The running rim of a model locomotive's wheel. It rolls on the rail, guides the wheel and picks up current.

- Datum: the tyre's back face, 3.75 mm from the track's middle.
- Rail: gauge 9.0 to 9.2 mm, curves down to 194.6 mm radius. NEM 310 profile: 2.2 mm wide, flange 0.7 mm high and about 0.5 mm thick.
- Tread diameter 8 mm above the rail's inner edge.
- A plastic wheel centre, 6.8 mm in diameter, is moulded inside. It must neither turn nor slide out, with about 0.1 N at the tread.
- A spring contact rubs on the back face with 0.05 N; on the 6.2 mm variant it rubs on the tread instead, with 0.02 N.
- Variants: one carries a rubber band 1.1 x 0.25 mm standing 0.03 mm above the tread; an undriven one has a 6.2 mm tread.
- Yearly: 40,000 plain, 40,000 banded, 60,000 small.

Free-cutting brass comes off an automatic lathe quickly and in one chucking. Nickel plating gives the rail and the spring contact a clean, hard surface.

The tread is coned at 3 degrees, so the wheel steers itself toward the middle. A 0.15 mm radius at the flange's root keeps it from binding on the rail head, and the flange's edges are rounded so that it doesn't pick at rail joints.

A smooth bore would hardly hold the plastic, which shrinks away from it as it cools. A rib 0.2 mm high stands in the bore, and the centre is moulded round it, so it can't slide out. On driven wheels the rib has two notches 0.8 mm wide, which the plastic fills and which take the torque.

The banded version has a groove of 3.78 mm radius, which sets the 0.25 mm rubber 0.03 mm proud and leaves 0.38 mm of brass beneath.

The part in OpenSCAD (millimetres):

```openscad
// Tyre.

$fn = 96;
eps = 0.01;

GAUGE = 9;
DRIVER_D = 8;
BACK = 7.5 / 2;
WHEEL_W = 2.2;
FLANGE = 0.7;
TYRE_T = 0.6;
FLANGE_ROOT = 0.55;
FLANGE_TIP = 0.35;
FLANGE_R = 0.18;
ROOT_R = 0.15;
CONE = 3;
// rib in a tyre's bore, which the centre is moulded round, and its keyways
RIB_H = 0.2;
RIB_Z = [0.6, 1.05];
RIB_KEY = 0.8;

d = DRIVER_D;
bore = d / 2 - TYRE_T;
rib_w = RIB_Z[1] - RIB_Z[0];

function unit(v) = v / norm(v);

// Arc of radius r that rounds the corner p between its neighbours a and b.
function fillet(a, p, b, r, steps = 16) =
    let (
        u = unit(a - p),
        v = unit(b - p),
        half = acos(u * v) / 2,
        centre = p + unit(u + v) * r / sin(half),
        start = p + u * r / tan(half) - centre,
        from = atan2(start[1], start[0]),
        sweep = sign(cross(v, u)) * (180 - 2 * half)
    )
    [for (i = [0 : steps])
        let (t = from + sweep * i / steps)
        centre + r * [cos(t), sin(t)]];

// The cone has the nominal diameter over the rail's inner edge.
module tyre_profile(d) {
    r = d / 2;
    bore = d / 2 - TYRE_T;
    function tread(z) = r - (z - GAUGE / 2 + BACK) * tan(CONE);

    back = [bore, 0];
    flange_back = [r + FLANGE, 0];
    flange_tip = [r + FLANGE, FLANGE_TIP];
    root = [tread(FLANGE_ROOT), FLANGE_ROOT];
    tread_end = [tread(WHEEL_W - 0.1), WHEEL_W - 0.1];

    polygon(concat(
        [back],
        fillet(back, flange_back, flange_tip, FLANGE_R),
        fillet(flange_back, flange_tip, root, FLANGE_R),
        fillet(flange_tip, root, tread_end, ROOT_R),
        [
            tread_end,
            [tread(WHEEL_W) - 0.1, WHEEL_W],
            [bore, WHEEL_W]
        ]
    ));
}

module tyre() {
    rotate_extrude() tyre_profile(d);
}

module rib() {
    translate([0, 0, RIB_Z[0]])
        linear_extrude(rib_w)
            difference() {
                circle(bore + eps);
                circle(bore - RIB_H);
            }
}

module keyways() {
    translate([-(bore - 0.05), -RIB_KEY / 2, RIB_Z[0] - eps])
        cube([2 * (bore - 0.05), RIB_KEY, rib_w + 2 * eps]);
}

difference() {
    union() {
        tyre();
        rib();
    }
    keyways();
}
```
